- Covers a brush gearmotor and the cross tube beside it against spray and knocks.
- Datum: the motor's axis and its mounting face. The motor is Ø60 and 300 mm long.
- The tube is Ø22, parallel to the motor, 55 mm above its axis.
- Two clamped collars, 8 mm thick, are centred 39 and 251 mm from the face. Their tops are round, R37.5, and their flat sides are 75 mm apart. Each side has an M4 thread 9 mm below the axis.
- Stand-offs with screw heads rise 24 mm from the face on both sides of the motor.
- A cable gland leaves the motor 275 mm from the face, 5° above level, on the right as seen from the face's end. Its nut is 17 mm across.
- The cover must come off with the cable connected. Water must not collect.
- Seen from outside; sun and rain. 300 a year.

One sheet wraps both motor and tube in a drop shape: R37.5 on the collars, R11.5 round the tube with 0.5 mm to spare, and straight flanks between. Below the axis it ends in two 20 mm legs, and the open bottom drains.

It starts 27 mm from the mounting face, 3 mm past the screw heads, because its legs would hit the stand-offs. At 310 mm long it reaches 37 mm past the motor's end.

A Ø22 hole clears the gland. From it a slot of the same width runs down through the leg to its edge, so the guard lifts off upward over the cable. Four Ø4.5 holes in the legs take the collars' screws.

The guard carries no load, so 0.8 mm 5052 is enough and weighs about 130 g. That alloy rolls to the small tip radius without cracking. The blank is laser cut with its holes, rolled, and powder coated for sun and looks.

The part in CadQuery (millimetres):

```python
"""Brush guard."""

import math
import cadquery as cq

CLEAR = {3: 3.4, 4: 4.5, 5: 5.5, 6: 6.6, 8: 9, 10: 11, 12: 13}
EDGE_BREAK = 0.3  # what the abrasive brush takes off the cut edges of sheets that are too large to tumble
GLAND_Z = -275
GUARD_R, GUARD_T, GUARD_LEG, GUARD_SCREW_Y = 37.5, 0.8, 20, -9
GLAND_TURN = -25
COLLAR_Z = (-39, -251)
BOSS_R = 55
TUBE_ANGLE = 120
TUBE_D = 22
BRUSH_GUARD = (-27, 310, TUBE_ANGLE - 90 + GLAND_TURN)


def polar(r, angle, y=0):
    return r * math.cos(math.radians(angle)), y + r * math.sin(math.radians(angle))


GUARD_TIP_R, GLAND_HOLE = TUBE_D / 2 + 0.5, 22
start, length, gland = BRUSH_GUARD


def outline(more):
    """The outline round the guard's two circles, with straight legs, extruded over the guard's length."""
    r, tip = GUARD_R + more, GUARD_TIP_R + more
    out = 90 - math.degrees(math.acos((r - tip) / BOSS_R))
    return (
        cq.Workplane("XY", origin=(0, 0, start))
        .moveTo(r, -GUARD_LEG)
        .lineTo(r, 0)
        .threePointArc(polar(r, out / 2), polar(r, out))
        .lineTo(*polar(tip, out, BOSS_R))
        .threePointArc((0, BOSS_R + tip), polar(tip, 180 - out, BOSS_R))
        .lineTo(*polar(r, 180 - out))
        .threePointArc(polar(r, 180 - out / 2), (-r, 0))
        .lineTo(-r, -GUARD_LEG)
        .close()
        .extrude(-length)
    )


part = outline(GUARD_T).cut(outline(0))

# Break the cut edges of the sheet, but not the short ones across its thickness
part = (
    part.faces("<Z or >Z or <Y")
    .edges()
    .filter(lambda e: e.Length() > GUARD_T + 0.1)
    .chamfer(min(EDGE_BREAK, GUARD_T / 4))
)

# Slot for the gland, open towards the leg's end
gland_slot = (
    cq.Workplane("XY", origin=(0, 0, GLAND_Z))
    .polyline([(0, 0), polar(2 * GUARD_R, gland), (math.copysign(2 * GUARD_R, 90 - gland), -GUARD_R), (0, -GUARD_R)])
    .close()
    .extrude(GLAND_HOLE / 2, both=True)
)
gland_hole = (
    cq.Workplane(cq.Plane((*polar(GUARD_R + 4, gland), GLAND_Z), (0, 0, 1), (*polar(-1, gland), 0)))
    .circle(GLAND_HOLE / 2)
    .extrude(10)
)

# Screw holes through both legs
screw_holes = (
    cq.Workplane("YZ", origin=(-GUARD_R - 2, 0, 0))
    .pushPoints([(GUARD_SCREW_Y, z) for z in COLLAR_Z])
    .circle(CLEAR[4] / 2)
    .extrude(2 * GUARD_R + 4)
)

result = part.cut(gland_slot).cut(gland_hole).cut(screw_holes)
```
